We need the lid over a robot vacuum's dust bin, 100,000 a year. Measure from the body's centre and the deck's top face. A ring of inside radius 100.2 surrounds the lid, and a fixed panel begins 52.25 ahead, its top 4.5 up and its edge rounded by 0.5; the lid lies flush with it. It swings 103 degrees about an axis 61 ahead and 1 below the deck. Two arms at 60 either side each take 2.2 mm tapping screws from below, 21 and 42 ahead of centre, on seats 2.3 below the deck, and their necks bear on the lid 2.7 up, about 49 ahead. A push-push latch 53 behind centre pulls on a stuck-on steel disc, 8 x 0.5; to open the lid, one presses it down there by up to 1.3. The bin's cover lies level with the deck and mustn't rise by more than 0.5. Wide open, the lid may get 10 N at its far edge.

This is a visible, flat cover in large numbers, so it is moulded in ABS with the show face in the polished half. The necks' height sets the skin at 1.8. A rim and crossed ribs, only 0.8 deep, stiffen it. Pressed down by 1.3 at the latch, the lid sinks by 1.8 at its far edge, where the rim is 1.9 above the deck.

The front edge must swing past the panel, whose rounded edge reaches about 10.15 from the axis. The lid's edge is therefore hollowed to a radius of 10.4 about that axis.

Four bosses of 4.4 reach down to the arms' seats, tied in pairs by a rib. The shove puts 5 N on each arm. About the neck that is 5 × 149 = 745 N mm, and the screw 28 away takes up to 27 N. Round that boss the skin swells to 2.4.

Two pads end 0.25 above the bin's cover and keep it down. A low ring centres the latch's disc.

The model, in FreeCAD:

```python
"""Lid. z runs up from the floor under the robot, with the deck's top face at 55.5; +y is ahead."""

import math
import FreeCAD as App
import Part
from FreeCAD import Vector

WALL = 1.8  # outer walls
THIN = 1.3  # the pads over the bin
RIB = 1.2
DRAFT = 0.6  # degrees
LEAN = math.tan(math.radians(DRAFT))
LEAD = 0.3  # lead-in chamfer
PLAY = 0.2  # between mouldings that go together
SMALL_BOSS = 4.4
SMALL_PILOT = 1.75
SIDES = (1, -1)  # right, left
BODY_R = 130
DECK_Z = 55.5  # under lid, panel and ring
LID_R, LID_Z, SEAM_Y, SEAM = 99.8, 60, 52, 0.5
LID_UNDER = LID_Z - WALL
LID_RIM_Z = 57.4
HINGE_X = 60
HINGE_Y = 61
HINGE_Z = 54.5
NECK_IN = 10.6
FOOT_Z = 53.2
ARM_SCREWS_Y = (21, 42)
SWELL_R = 24
SWELL_FLAT = 13
SWELL = 0.6
LID_RIB_X, LID_PAD_Y, LID_PAD_GAP = 28, 42.5, 0.25  # two pads keep the bin down on its gasket
LATCH_Y = -53
STRIKE_D = 8


def oblong(x0, x1, y0, y1, z):
    return Part.makePolygon([Vector(x0, y0, z), Vector(x1, y0, z), Vector(x1, y1, z), Vector(x0, y1, z), Vector(x0, y0, z)])


def pad(x, y, long, wide, z0, z1):
    """Extrudes an oblong from z0 to z1, narrowing toward z1."""
    wires = []
    for z in (z0, z1):
        inset = LEAN * abs(z - z0)
        a, b = long / 2 - inset, wide / 2 - inset
        wires.append(oblong(x - a, x + a, y - b, y + b, z))
    return Part.makeLoft(wires, True, True)


def post(x, y, d, z0, z1):
    """A drafted boss, from its root at z0 down to diameter d at z1."""
    return Part.makeCone(d / 2, d / 2 + LEAN * (z0 - z1), z0 - z1, Vector(x, y, z1))


def pilot(x, y, d, z0, z1):
    """A drafted hole for a tapping screw, d across at 3 from its mouth."""
    r = lambda deep: d / 2 - (deep - 3) * LEAN
    mouth = Part.makeCone(r(LEAD) + LEAD, r(LEAD), LEAD, Vector(x, y, z0))
    bore = Part.makeCone(r(LEAD), r(z1 - z0), z1 - z0 - LEAD, Vector(x, y, z0 + LEAD))
    return mouth.fuse(bore)


def both(spots):
    return [(s * x, y) for s in SIDES for x, y in spots]


def top_disc(y1, z0, z1, grow=0):
    """A disc from z0 to z1, cut off straight at y1."""
    r = LID_R + grow
    x = math.sqrt(r**2 - y1**2)
    left, right = Vector(-x, y1, z0), Vector(x, y1, z0)
    arc = Part.Arc(left, Vector(0, -r, z0), right).toShape()
    front = Part.LineSegment(right, left).toShape()
    return Part.Face(Part.Wire([arc, front])).extrude(Vector(0, 0, z1 - z0))


lid = top_disc(SEAM_Y - SEAM / 2, LID_UNDER, LID_Z)
lid = lid.makeFillet(0.5, [e for e in lid.Edges if e.CenterOfMass.z > LID_Z - 0.01])
# relief that lets the front edge pass the panel
lid = lid.cut(Part.makeCylinder(NECK_IN - PLAY, 2 * BODY_R, Vector(-BODY_R, HINGE_Y, HINGE_Z), Vector(1, 0, 0)))

# rim, stiffening ribs and the strike's seat
rim_h = LID_UNDER - LID_RIM_Z
ribs = []
for s in SIDES:
    ribs.append(Part.makeBox(1, 2 * LID_R, rim_h, Vector(s * LID_RIB_X - 0.5, -LID_R, LID_RIM_Z)))
    ribs.append(Part.makeBox(2 * LID_R, 1, rim_h, Vector(-LID_R, s * LID_RIB_X - 0.5, LID_RIM_Z)))
pockets = top_disc(SEAM_Y, LID_RIM_Z, LID_UNDER, -0.3 - RIB).cut(ribs)
rim = top_disc(SEAM_Y - 6, LID_RIM_Z, LID_UNDER, -0.3).cut(pockets)
latch = Vector(0, LATCH_Y, LID_RIM_Z)
seat = Part.makeCylinder(STRIKE_D / 2 + RIB, rim_h, latch).cut(Part.makeCylinder(STRIKE_D / 2 + 0.1, rim_h, latch))
lid = lid.multiFuse([rim, seat]).removeSplitter()

spots = both([(HINGE_X, y) for y in ARM_SCREWS_Y])
parts = [post(x, y, SMALL_BOSS, LID_UNDER, FOOT_Z) for x, y in spots]
for x, y in both([(HINGE_X, ARM_SCREWS_Y[0])]):
    parts.append(Part.makeCone(SWELL_FLAT, SWELL_R, SWELL, Vector(x, y, LID_UNDER - SWELL)))
for s in SIDES:  # ties between the bosses, and pads over the bin
    y0, y1 = ARM_SCREWS_Y
    parts.append(pad(s * HINGE_X, (y0 + y1) / 2, RIB, y1 - y0, LID_UNDER, FOOT_Z + PLAY))
    parts.append(pad(s * LID_RIB_X, LID_PAD_Y, THIN, 5, LID_UNDER, DECK_Z + LID_PAD_GAP))
lid = lid.multiFuse(parts).removeSplitter()
lid = lid.cut([pilot(x, y, SMALL_PILOT, FOOT_Z, LID_UNDER + 0.3) for x, y in spots])

result = lid.removeSplitter()
Part.show(result)
```
